A servo closes a small gripper by a 0.8 mm wire in a nylon sheath. Once the gripper holds something, the sheath's servo end must give way against a spring, so that the servo does not stall. Design the sliding piece that holds that end.

It slides in a plastic bush with a 4.0 mm bore, 6 mm long over its flange, fixed in the arm. The spring is 7 mm outside and 5.4 mm inside. It sits against the bush's flange on the sheath's side, 18 mm long at rest, pressing with 10.5 N. The sheath is 2.0 mm outside and pushes toward the bush with up to 20 N. The wire runs on through the bush to the servo.

Allow 6 mm of travel with a firm stop at each end. The piece must stay put when the sheath is slack. It runs dry, thousands of strokes a term; 400 a year.

It is a stepped rod with a hole through it, so it is turned, in free-cutting brass, which slides well in plastic.

From the sheath's end there is first a head 7 mm across and 1.5 thick, which seats the spring. Next comes a 5 mm guide inside the spring, with 0.2 mm clearance all round, to keep the coils in line. The guide ends 13.5 mm from the head's outer face. With the spring at 18 mm that leaves 1.5 + 18 − 13.5 = 6 mm before its shoulder meets the bush, which is one stop.

A 3.95 mm shank runs in the bush. Behind the bush, at 25.5 mm, a groove takes an E-clip. That is the other stop, and it holds the spring's preload.

The sheath is glued into a 2.1 mm socket 19 mm deep and pushes on its floor. A 1.2 mm hole takes the wire on, countersunk at the exit so the strands do not fray.

CAD program (build123d, mm):

```python
"""Sheath plunger."""

from build123d import *

SMALL_CHAMFER = 0.3
PIN = 4  # the bush's bore
PIVOT_PIN = PIN - 0.05
LONG_BUSH = 6
PLUNGER_CLIP = (3.2, 7, 0.6)
CLIP_SLACK = 0.05
WIRE_EYE = 1.2
SHEATH = 2
FERRULE_BORE = SHEATH + 0.1
GRIP_SPRING = {"wire": 0.8, "outer": 7, "active_coils": 10, "free_length": 24, "fitted_length": 18}  # 10.5 N, and 20 N at the wire's whole stroke
PLUNGER_HEAD, PLUNGER_GUIDE, PLUNGER_SOCKET, PLUNGER_TRAVEL = (7, 1.5), 5, 19, 6
PLUNGER_SHOULDER = PLUNGER_HEAD[1] + GRIP_SPRING["fitted_length"] - PLUNGER_TRAVEL
PLUNGER_GRIP = PLUNGER_SHOULDER + PLUNGER_TRAVEL + LONG_BUSH
PLUNGER_LENGTH = PLUNGER_GRIP + PLUNGER_CLIP[2] + CLIP_SLACK + 1.2
UP = (Align.CENTER, Align.CENTER, Align.MIN)


def groove(clip, z):
    """What a shaft loses to the groove of an E-clip, from z upward."""
    root, outside, thickness = clip
    return Pos(0, 0, z) * make_tube(outside, root, thickness + CLIP_SLACK)


def make_tube(outside, bore, length):
    """A plain ring, standing on z = 0."""
    with BuildPart() as tube:
        Cylinder(outside / 2, length, align=UP)
        Hole(bore / 2)
    return tube.part


with BuildPart() as plunger:
    Cylinder(PLUNGER_HEAD[0] / 2, PLUNGER_HEAD[1], align=UP)
    Cylinder(PLUNGER_GUIDE / 2, PLUNGER_SHOULDER, align=UP)
    Cylinder(PIVOT_PIN / 2, PLUNGER_LENGTH, align=UP)
    chamfer(plunger.edges().group_by(Axis.Z)[-1], SMALL_CHAMFER)
    add(groove(PLUNGER_CLIP, PLUNGER_GRIP), mode=Mode.SUBTRACT)
    with Locations(Rot(180, 0, 0)):
        CounterBoreHole(WIRE_EYE / 2, FERRULE_BORE / 2, PLUNGER_SOCKET)
    with Locations((0, 0, PLUNGER_LENGTH)):
        CounterSinkHole(WIRE_EYE / 2, WIRE_EYE / 2 + SMALL_CHAMFER, 1, 90)

result = plunger.part
```
